Please design the lid over the battery bay of a survey drone; 150 a year. Crews open it outdoors at every pack change, in sun and rain.

Datum: x forward, y from the centre line, z up. The lid continues the pod's arched crown. The crown's inside, as x / half width / top z / shoulder z, is 80/118/396/362, 115/118/396/344, 170/114/395/330, 240/110/390/316, 320/103/380/297, 400/89/360/275, 470/68/331/257. The pod's skin is 1.2 mm thick outside that, and is ASA.

The opening runs from x 98 to 472. Its half width is 103 at the rear, 94 at x 330 and 52 at the front, with corner radii of 24, 600 and 24. Two M4 threads wait under the crown at x 116, y ±64, square to it. A lip that we bond on later holds the front end. Suction in flight reaches about 40 N, and a gasket of soft closed-cell EPDM foam, 5 mm wide and squeezed from 2 mm to 1.4, pushes from below all round.

The lid has to close the crown's curve without a step, so it is formed over the same shape as the pod and has the same 1.2 mm wall. I use ASA because the pod does: both grow alike in the sun, and ASA stands up to sunlight. Vacuum forming suits a shallow double curve at 150 a year, with one simple tool.

The outline follows the opening 0.8 mm inside it all round. That lets the lid drop in after painting and keeps the seam narrow. The corners keep the opening's shape, less the gap.

Four holes go through it, 4.5 mm for the M4 screws and drilled square to the surface, so the heads sit flat on the curve. Two are at the rear and two midway, at x 290, y ±80, and the bonded lip holds the front. The 40 N of suction is small for two screws and a lip, but the gasket pushes harder: a metre of it, 5 mm wide, at some 0.03 MPa gives 150 N. Along the lid the two make 2 x 0.15 + 0.11 = 0.41 N/mm. With the rear screws alone, this would act over the 345 mm between them and the lip. The arch stiffens the sheet, to about 25,000 mm⁴, yet at ASA's 2000 MPa it would still bow by 5 x 0.41 x 345⁴ / (384 x 2000 x 25,000) = 1.5 mm. The gasket has only 0.6 mm of squeeze to give, so the lid would lift at mid-length until the seal is nearly slack, and rain could get in. The middle screws halve the span and cut the bow of the arch as a whole to 0.1 mm. But the gasket pushes on the edges, and the outer 40 mm of each side has only some 30 mm⁴ of its own, so between the screws it would still lift until the gasket is slack.

An ASA rib therefore runs under the lid all round, 10 mm in from its edge, 10 mm thick and 12 mm deep. It is printed, bonded on, and adds some 125 g. It is unbroken, because the bare sheet would bend at any gap: the screws pass through bosses in it, and the lip slides from behind into a slot between rib and sheet. With 30 mm of the sheet the rib has about 2,650 mm⁴. Under half the load, 0.21 N/mm, and running on over the middle screw, each side bows by 0.21 x 174⁴ / (185 x 2000 x 2,650) = 0.20 mm between screws. The rear corners stand 23 mm outside their screws, and the 14 N that each side brings there lifts them by 14 x 23² x (64 + 23 / 3) / (2000 x 2,650) = 0.10 mm. Even together these leave the gasket 0.3 mm of its squeeze.

The lid closes only if the pod makes room for the rib, so I ask three things of the pod's designer. The two threads at x 116 go down along their axes, until their lugs end 0.5 mm under the rib and follow its underside. Two more like them come at x 290, y ±80, on lugs that reach in under the rib and stay outside y 62, clear of the packs' way. The frame at x 400 dips to 14 mm under the lid from y 44 to 63 on each side. All four screws are M4 x 20.

The part in build123d (millimetres):

```python
"""Hatch."""

import math
from bisect import bisect
from functools import cache
from build123d import *

SIDES = (1, -1)
HALF_SEAM = 0.09  # half of the bond line between two skins
SKIRT, DRAFT = 10, 4  # every skin is formed this far past its seam, then trimmed
POD_SKIN = 1.2
POD = [
    (-570, 27, 296, 272, 266, 243, 0), (-540, 35, 303, 277, 270, 232, 0), (-480, 49, 314, 284, 276, 212, 0),
    (-400, 68, 329, 297, 285, 191, 0.1), (-320, 91, 345, 316, 298, 179, 0.3), (-243, 118, 361, 343, 316, 173, 0.7),
    (-200, 118, 369, 351, 316, 171, 0.8), (-140, 118, 379, 362, 316, 169, 0.9), (-80, 118, 386, 370, 316, 168, 0.9),
    (-10, 118, 392, 375, 316, 168, 0.9), (40, 118, 395, 372, 316, 168, 0.8), (80, 118, 396, 362, 316, 168, 0.5),
    (115, 118, 396, 344, 316, 168, 0.2), (170, 114, 395, 330, 311, 168, 0.05), (240, 110, 390, 316, 301, 169, 0),
    (320, 103, 380, 297, 285, 174, 0), (400, 89, 360, 275, 266, 185, 0), (470, 68, 331, 257, 250, 200, 0),
    (520, 47, 301, 248, 242, 212, 0), (555, 26, 270, 244, 239, 222, 0), (576, 8, 249, 243, 239, 233, 0),
]
HATCH = [(98, 103, 24), (330, 94, 600), (472, 52, 24)]
COVER = [(-394, 54, 18), (-260, 87, 200), (6, 84, 22)]
LIDS, SEAM, SILL_Z = {"Hatch": HATCH, "Cover": COVER}, 0.8, 286
HATCH_SCREWS = [(x, k * y) for x, y in ((116, 64), (290, 80)) for k in SIDES]
COVER_SCREWS = [(-12, k * 46) for k in SIDES] + [(-376, 0)]
RIB, BOSS_R = (10, 10, 12), 7.5  # the rib's distance from the lid's edge, thickness and depth, and its bosses round the screws
LIP_X, LIP_SLOT = 456, (40, 21, 12.6)  # the slot's lower half lies under the sheet, and takes the lip
FLOOR_Z = 195
X, Y, Z = Vector(1, 0, 0), Vector(0, 1, 0), Vector(0, 0, 1)


def cos(degrees):
    return math.cos(math.radians(degrees))


def tan(degrees):
    return math.tan(math.radians(degrees))


def steps(a, b, count):
    return [a + (b - a) * i / count for i in range(count + 1)]


def faired(rows, x):
    """The values of a table of rows at x, on a curve that never overshoots them."""
    def slope(i, c):
        p, q = ((rows[j + 1][c] - rows[j][c]) / (rows[j + 1][0] - rows[j][0]) for j in (max(i - 1, 0), min(i, len(rows) - 2)))
        return 2 * p * q / (p + q) if p * q > 0 else 0

    i = min(max(bisect([r[0] for r in rows], x) - 1, 0), len(rows) - 2)
    a, b = rows[i], rows[i + 1]
    h = b[0] - a[0]
    t = (x - a[0]) / h
    return [(1 + 2 * t) * (1 - t) ** 2 * a[c] + t * t * (3 - 2 * t) * b[c] + t * (1 - t) * h * ((1 - t) * slope(i, c) - t * slope(i + 1, c))
            for c in range(1, len(a))]


def grown(net, at, wall):
    """The control points of the section at a station, moved outward by a wall."""
    here, behind, ahead = ([Vector(p) for p in net(at + d)] for d in (0, -0.5, 0.5))
    legs = [(b - a).normalized() for a, b in zip(here, here[1:])]
    out = []
    for p, a, b, before, after in zip(here, behind, ahead, [legs[0], *legs], [*legs, legs[-1]]):
        way = (before + after).normalized()
        normal = Vector(way.Y, -way.X)
        out.append(p + normal * (wall * math.hypot(1, normal.dot(b - a)) / math.sqrt(way.dot(after))))
    return out


def section_of(points):
    spans = len(points) - 3
    curve = Edge.make_bspline(points, [0, 0, 0, *range(spans + 1), spans, spans, spans], 3)
    return Wire([curve, Edge.make_line(points[-1], points[0])])


STRAIGHT = (-300, -290, 290, 300)  # a form of one section, with a run-off at each end


class Form:
    """The shape that a skin is formed over: sections net(station), across and up, along the third axis."""

    def __init__(self, net, stations, across, up, along):
        self.net, self.stations, self.axes = net, stations, (across, up, along)

    def section(self, at, wall=0.0):
        across, up, along = self.axes
        return section_of([across * p.X + up * p.Y + along * at for p in grown(self.net, at, wall)])

    @cache
    def solid(self, wall=0.0):
        return Solid.make_loft([self.section(at, wall) for at in self.stations], ruled=self.stations == STRAIGHT)

    def skin(self, wall, start, end):
        """The wall on the form from start to end, down to half a bond line above the seam."""
        across, up, along = self.axes
        seam = Plane(along * ((start + end) / 2) + up * HALF_SEAM, x_dir=along, z_dir=up)
        above = Solid.make_box(end - start, 2000, 600).moved(seam.location * Pos((start - end) / 2, -1000))
        return (self.solid(wall) & above) - self.solid()

    def lining(self, region, outer, inner):
        """What lies in a region between two depths under the skin."""
        return (self.solid(-outer) & region) - self.solid(-inner)

    def reach(self, start, way, depth):
        """Where a line from inside leaves the form, so deep under the skin."""
        return max((point for point, _ in self.solid(-depth).find_intersection_points(Axis(start, way))), key=way.dot)


def crown(x):
    """The pod's top from the centre line to the flank, as (y, z)."""
    half, top, shoulder, _, _, blend = faired(POD, x)
    return [(half * f, shoulder + (top - shoulder) * ((1 - blend) * (1 - f ** 2.5) ** 0.5 + blend * cos(90 * f) ** 1.5))
            for f in (0.08, 0.25, 0.44, 0.62, 0.78, 0.9, 0.965)] + [(half, shoulder)]


def deck_net(x):
    half, shoulder = crown(x)[-1]
    side = crown(x) + [(half + d * tan(DRAFT), shoulder - d) for d in (SKIRT, shoulder - FLOOR_Z)]
    return side[::-1] + [(-y, z) for y, z in side]


POD_STATIONS = [*steps(-568, 480, 44), 502, 522, 539, 553, 565, 576]
DECK_FORM = {name: Form(deck_net, [x for x in POD_STATIONS if rows[0][0] - 40 < x < rows[-1][0] + 40], Y, Z, X) for name, rows in LIDS.items()}
HATCH_FORM, COVER_FORM = DECK_FORM.values()


def on_deck(form, x, y, toward=1):
    """The inside of a cover at a point of the plan: z is its normal, and x points forward (1) or aft (-1)."""
    point, normal = max(form.solid().find_intersection_points(Axis((x, y, 0), Z)), key=lambda hit: hit[0].Z)
    return Plane(point, x_dir=(X - normal * normal.X) * toward, z_dir=normal).location


@cache
def deck_screws():
    """The place of each screw in this hatch and in the pod's rear cover: z points out of the lid, and x forward or aft."""
    return [on_deck(HATCH_FORM, *p, -1) for p in HATCH_SCREWS] + [on_deck(COVER_FORM, *p, way) for p, way in zip(COVER_SCREWS, (1, 1, -1))]


def deck_outline(rows, inset=0.0):
    ends = {0: inset, len(rows) - 1: -inset}
    side = [(x + ends.get(i, 0), half - inset, r - inset) for i, (x, half, r) in enumerate(rows)]
    with BuildSketch() as plan:
        Polygon(*[(x, -y) for x, y, _ in side], *[(x, y) for x, y, _ in side[::-1]], align=None)
        for x, y, r in side:
            fillet([v for v in plan.vertices() if abs(v.X - x) + abs(abs(v.Y) - y) < 0.01], r)
    return plan.sketch


form = HATCH_FORM
rows = HATCH
screws = deck_screws()[:len(HATCH_SCREWS)]
inset, thick, deep = RIB
ring = deck_outline(rows, SEAM + inset) - deck_outline(rows, SEAM + inset + thick)

with BuildPart() as rib:  # longer than it will be, up and down
    extrude(Plane.XY.offset(SILL_Z - deep) * ring, 200, dir=Z)
    with Locations(on_deck(form, LIP_X, 0)):
        Box(*LIP_SLOT, mode=Mode.SUBTRACT)
    with Locations(*screws):
        Cylinder(BOSS_R, 40)

with BuildPart() as room:  # what stays free under the sheet, beside the rib
    add(form.solid())
    add(rib.part, mode=Mode.SUBTRACT)

with BuildPart() as lid:
    add(form.solid(POD_SKIN))
    extrude(Plane.XY.offset(SILL_Z) * deck_outline(rows, SEAM), 200, dir=Z, mode=Mode.INTERSECT)
    add(room.part, mode=Mode.SUBTRACT)
    add(Pos(0, 0, -deep) * form.solid(), mode=Mode.SUBTRACT)  # the rib is bonded on, and drawn as one with the sheet
    with Locations(*screws):
        Cylinder(2.25, 40, mode=Mode.SUBTRACT)

result = lid.part
```
